The preload of a crankshaft's two taper roller bearings is set last, from outside, once the gearbox around them is closed. The fitter presses the rear cup on until the drag is right, and this part then fixes it in place.

- It lies in a bore of 39.98 mm, between the back of the cup and a retaining ring in a groove.
- The gap left for it comes out anywhere between 1.0 and 1.8 mm and is gauged each time. An error of a few hundredths would spoil the preload.
- The cup's back face reaches from 31 to 40 mm in diameter. The retaining ring bears only near the bore's wall.
- It passes up to 5.9 kN from cup to ring.
- It must drop in and come out by hand.

Each gearbox has three cranks: 24,000 a year.

No single thickness can fill a gap that varies by 0.8 mm, so this is a graded part: 1.0 to 1.8 mm in steps of 0.01 mm, with 1.5 mm as the usual grade. One compound die blanks every ring from hardened spring steel strip, and grinding brings it to its grade.

The outside is 39.8 mm, 0.09 mm clear of the bore on each side, so it drops in by hand and still lies centred under the retaining ring.

The inside is 32 mm, just outside the inner edge of the cup's back face. The ring therefore rests on almost the whole of that face. The shim's own area is 440 mm², but the retaining ring bears on only about 225 mm² of it, near the bore's wall. There 5.9 kN gives about 26 MPa, which is little for hardened spring steel, so the shim won't settle and lose the preload.

The part in OpenSCAD (millimetres):

```openscad
// Crank shim.

$fn = 192;

TAPER_OD = 40;
// between each rear cup and its ring
SHIM_ID = 32;
SHIM_OD = TAPER_OD - 0.2;
SHIM_T = 1.5;

eps = 0.01;

module ring(inside, outside, thickness) {
    difference() {
        cylinder(d = outside, h = thickness);
        translate([0, 0, -eps])
            cylinder(d = inside, h = thickness + 2 * eps);
    }
}

ring(SHIM_ID, SHIM_OD, SHIM_T);
```
